A thin steel strip seals the top of a linear module. The moving carriage lifts it over two supports, and this is one of them.
- Datum: a flat shelf on the carriage, and the line through two 3 mm holes in it, 5 mm deep and 24 mm apart across the travel.
- Strip: stainless, 50 x 0.1 mm. Its underside follows an R80 arc whose top is 5 mm above the shelf and 11.5 mm inboard of the hole line. From there it falls outward.
- Walls: side walls 53 mm apart; a step 4.5 mm inboard of the hole line. A cover 7 mm above the shelf goes on last.
- Load: about 1 N from the strip, sliding at up to 500 mm/s, dry and dusty.
- 4,000 a year.

The strip rubs on this part at every stroke, lightly but fast and without grease. Acetal slides well on steel and won't score it.

The top follows the strip's own R80 arc, so the strip rests on a face, not an edge. It falls from about 4.6 mm above the shelf on the inboard side to 3.2 mm on the outboard side.

The sole is 9.5 x 46 mm. That supports most of the strip's width and keeps 0.5 mm from the step. The underside is hollowed 2 mm deep, which leaves side walls of 1.7 to 2 mm and a top of about 1.5 to 2.5 mm.

Two 2.8 mm pegs drop 4 mm into the holes. They are loose, because the strip presses the shoe down and the cover keeps it from lifting out. No screw is needed.

The sole reaches 4 mm inboard of the hole line but 5.5 mm outboard. With 4 mm on both sides the shoe also goes in back to front, and the strip then rides on an edge over 1 mm too high. With 5.5 mm a reversed shoe overlaps the step, 4.5 mm from that line, by 1 mm. The pegs have only 0.1 mm of play each way, so it can't seat.

The part in build123d (millimetres):

```python
"""Strip shoe. The shelf is at z = 66 and the hole line at x = 0; +x points outboard."""

from math import radians, tan
from build123d import *

HOME = 94
TOP_Z = 62.5
SHELF_Z = 66
RAMP_X = 64
RAMP_R = 80
RAMP_ANGLE = 13
CREST_Z = 71
SHOE_X = 20.5
SHOE_L = 9.5
SHOE_MID = 0.75  # the sole reaches further outboard, so a reversed shoe meets the step
SHOE_W = 46
SHOE_PEGS = [(0, -12), (0, 12)]
SHOE_PEG_D = 3
DOWN = (Align.CENTER, Align.CENTER, Align.MAX)


def on_z(z, points, way=Rot()):
    return [Pos(x, y, z) * way for x, y in points]


def strip_path(start, end):
    """Corners of the strip's underside about the carriage's middle."""
    foot = RAMP_X - RAMP_R * tan(radians(RAMP_ANGLE / 2))
    crest = foot - (CREST_Z - TOP_Z) / tan(radians(RAMP_ANGLE))
    return [(start, TOP_Z), (-foot, TOP_Z), (-crest, CREST_Z), (crest, CREST_Z), (foot, TOP_Z), (end, TOP_Z)]


with BuildPart() as shoe:
    with BuildSketch(Plane.XY.offset(SHELF_Z)):
        with Locations((SHOE_MID, 0)):
            RectangleRounded(SHOE_L, SHOE_W, 2)
    extrude(amount=CREST_Z - SHELF_Z, taper=1)
    with BuildSketch(Plane.XZ):
        with BuildLine():
            under = FilletPolyline(*[(x - SHOE_X, z) for x, z in strip_path(-HOME, HOME)[1:5]], radius=RAMP_R)
            Line(under @ 1, under @ 0)
        make_face()
    extrude(amount=SHOE_W, both=True, mode=Mode.INTERSECT)
    with BuildPart(mode=Mode.SUBTRACT) as hollow:
        with BuildSketch(Plane.XY.offset(SHELF_Z)):
            with Locations((SHOE_MID, 0)):
                RectangleRounded(SHOE_L - 3.4, SHOE_W - 4, 1)
        extrude(amount=2, taper=1)
        fillet(hollow.edges().group_by(Axis.Z)[-1], 0.5)
    with Locations(*on_z(SHELF_Z + 2, SHOE_PEGS)):  # loose pegs: strip and top cover keep the shoe in
        Cylinder(SHOE_PEG_D / 2 - 0.1, 6, align=DOWN)
    chamfer(shoe.edges().group_by(Axis.Z)[0], 0.3)

result = shoe.part
```
